At each end of a circuit breaker's main shaft a crank drives the links of an outer pole. Taking the shaft's axis as datum, the shaft is 27.98 mm in diameter there, the link pin of 11.96 mm runs parallel to it at 45 mm, and the two link plates leave 21.6 mm between them for the crank. In the blow of opening the links load the pin with about 10.4 kN, which is some 340 N m on the shaft, and the crank may neither turn nor slide on it over 10,000 operations; it is put on from the shaft's end, and 1,600 a year are needed.

A flat lever does the job: laser cut from 20 mm C45, then bored and reamed, and zinc plated. Twenty millimetres leave 0.8 mm to each link plate and hold the pin's pressure to 10,400 / (12 x 20) = 43 MPa.

The hub has a radius of 27 mm round the 28 mm bore. Its 13 mm wall is there for the fixing, an 8 mm spring pin right across hub and shaft. At 340 N m each of its two shear planes takes 340 / 0.028 = 12 kN, against about 21 kN for a pin of that size. The hole runs square to the arm, so the drill meets the hub's sides and not the arm.

The link end has a radius of 14 mm, which leaves 8 mm of steel round the 12 mm eye.

The model, in build123d:

```python
"""Outer crank."""

from math import acos, atan2, cos, degrees, dist, radians, sin
from build123d import *

O = (0, 0)
STANDING = (Align.CENTER, Align.CENTER, Align.MIN)


def pol(centre, radius, angle):
    return (centre[0] + radius * cos(radians(angle)), centre[1] + radius * sin(radians(angle)))


def heading(a, b):
    return degrees(atan2(b[1] - a[1], b[0] - a[0]))


CRANK_R = 45
CRANK_HUB = 27
CRANK_T = 20
PIN_D = 12
OUTER_D = 28


def arm(a, ra, b, rb):
    """A lever's arm: two circles and their common tangents."""
    along, lean = heading(a, b), degrees(acos((ra - rb) / dist(a, b)))
    p, q, r, s = pol(a, ra, along - lean), pol(b, rb, along - lean), pol(b, rb, along + lean), pol(a, ra, along + lean)
    return Face(Wire([Edge.make_line(p, q), Edge.make_three_point_arc(q, pol(b, rb, along), r), Edge.make_line(r, s), Edge.make_three_point_arc(s, pol(a, ra, along + 180), p)]))


def slab(sketch, z0, z1, mode=Mode.ADD, on=Plane.XY):
    """Extrudes a sketch from z0 to z1 above the plane."""
    extrude(on.offset(z0) * sketch, amount=z1 - z0, dir=on.z_dir, mode=mode)


def drill(d, depth, along, *places):
    """Holes from each place along one direction."""
    with Locations(*(Plane(place, z_dir=along).location for place in places)):
        Cylinder(d / 2, depth, align=STANDING, mode=Mode.SUBTRACT)


def holes(d, *places):
    """Holes right through, along Z."""
    with Locations(*places):
        Hole(d / 2)


def cross_hole(d, z, angle, length=140):
    """A hole across the Z axis, for the pin that holds a hub on its shaft."""
    drill(d, length, pol(O, 1, angle), (*pol(O, -length / 2, angle), z))


bore = OUTER_D

with BuildPart() as p:
    slab(arm(O, CRANK_HUB, (CRANK_R, 0), 14), -CRANK_T / 2, CRANK_T / 2)
    holes(bore, O)
    holes(PIN_D, (CRANK_R, 0))
    cross_hole(8, 0, 90)

result = p.part
```
